Four idlers per toy robot, 400,000 a year, carry the drive from the gearboxes in its boots down to the wheel axles. Each sits between a 12-tooth pinion, 13.5 mm away, and a 20-tooth axle gear, 15.5 mm away; both are acetal, module 0.5, with a profile shift of +0.3. It turns on a fixed 2 mm steel pin between two bosses 7.1 mm apart, and from the first of these its neighbours' teeth lie at 0.35 to 4.15 mm. The pinion is one piece with a 36-tooth gear, 18.6 mm across, whose teeth lie at 4.25 to 6.25 mm and reach behind the idler's. When a child holds a wheel, one tooth takes 17 N, in either direction. Otherwise the gear runs greased and slowly, at about 90 rpm.

Both distances are met by 42 teeth: 0.5 × (12 + 42)/2 = 13.5 mm and 0.5 × (42 + 20)/2 = 15.5 mm. A shift of −0.3 balances the neighbours' +0.3. With acetal on both sides the idler is nylon, PA6, so that like does not rub on like. At this number it is injection moulded.

The held wheel sets the width: 17 N on 3.5 mm of face gives about 30 MPa in the root.

A solid disc 3.5 mm thick would shrink unevenly and pull the teeth out of round. Both sides are therefore hollowed to a 1.3 mm web, under a rim of 1.1 to 1.3 mm below the tooth roots.

The hub runs on past the teeth to 6.8 mm in all. On a bore with 0.12 mm of play this holds the gear's tilt to about 1°, where a hub only as wide as the teeth would allow 2°. It leaves 0.15 mm of float at each end.

The teeth stand 0.3 mm clear of the 36-tooth gear behind them. Float and tilt together can use this up, with 0.15 + 0.19 mm at the tips, so the two gears may brush. Spur teeth do not push sideways, so the touch between greased nylon and acetal stays light.

CAD program (FreeCAD, mm):

```python
"""Idler gear, about the x axis. The first boss stands at x = 12.95, the second at x = 5.85.
With the wheel motor's current limited to 1 A, a blocked wheel puts 17 N on one tooth, 30 MPa in its root."""

import math
import FreeCAD as App
import Part
from FreeCAD import Vector

CORE_DRAFT = 0.6  # degrees, on the hub's outside; the bore is straight
MODULE, SHIFT, BACKLASH = 0.5, 0.3, 0.06
IDLER_TEETH = 42
PIN_D = 2
HUB_D = 3.8
RUNNING_BORE = PIN_D + 0.12
IDLER_X, IDLER_WEB = (6, 9, 12.5, 12.8), (3.2, 8.4, 1.3)  # the web lies between these radii and is so thick


def polar(r, degrees):
    return r * math.cos(math.radians(degrees)), r * math.sin(math.radians(degrees))


def tan(degrees):
    return math.tan(math.radians(degrees))


def post(start, end, d, draft=CORE_DRAFT):
    """A boss or a core pin, d across at start and growing by its draft toward end."""
    length = abs(end - start)
    return Part.makeCone(d / 2, d / 2 + length * tan(draft), length, Vector(start, 0, 0), Vector(1 if end > start else -1, 0, 0))


def gear_teeth(teeth, shift, start, end, module=MODULE, addendum=0.9):
    """An involute spur gear of 20 degrees, with a tooth on its first cross axis."""
    r, angle = module * teeth / 2, math.radians(20)
    base, tip, root = r * math.cos(angle), r + module * (addendum + shift), r - module * (1.25 - shift)

    def involute(a):
        return math.tan(a) - a

    def half(q):
        width = module * (math.pi / 2 + 2 * shift * math.tan(angle)) - BACKLASH
        return math.degrees(width / (2 * r) + involute(angle) - involute(math.acos(min(base / q, 1))))

    def point(q, a):
        return Vector(start, *polar(q, a))

    def flank(a, s, radii):
        return Part.Arc(*(point(q, a + s * half(q)) for q in radii)).toShape()

    middle = (base + tip) / 2
    edges = []
    for k in range(teeth):
        a = k * 360 / teeth
        edges += [
            Part.makeLine(point(root, a - half(root)), point(base, a - half(base))),
            flank(a, -1, (base, middle, tip)),
            Part.makeLine(point(tip, a - half(tip)), point(tip, a + half(tip))),
            flank(a, 1, (tip, middle, base)),
            Part.makeLine(point(base, a + half(base)), point(root, a + half(root))),
            Part.makeLine(point(root, a + half(root)), point(root, a + 360 / teeth - half(root))),
        ]
    return Part.Face(Part.Wire(edges)).extrude(Vector(end - start, 0, 0))


def gear_bore(d=RUNNING_BORE):
    return Part.makeCylinder(d / 2, 30, Vector(-15, 0, 0), Vector(1, 0, 0))


start, back, face, end = IDLER_X
hub, rim, web = IDLER_WEB
gear = gear_teeth(IDLER_TEETH, -SHIFT, back, face)
for side, way in ((back, 1), (face, -1)):
    floor = (back + face - way * web) / 2
    gear = gear.cut(post(floor, side, 2 * rim, 10).cut(post(side, floor, 2 * hub - 0.4, 10)))
gear = gear.fuse(post(start, end, HUB_D + 0.2)).removeSplitter()
gear = gear.cut(gear_bore())

result = gear
Part.show(result)
```
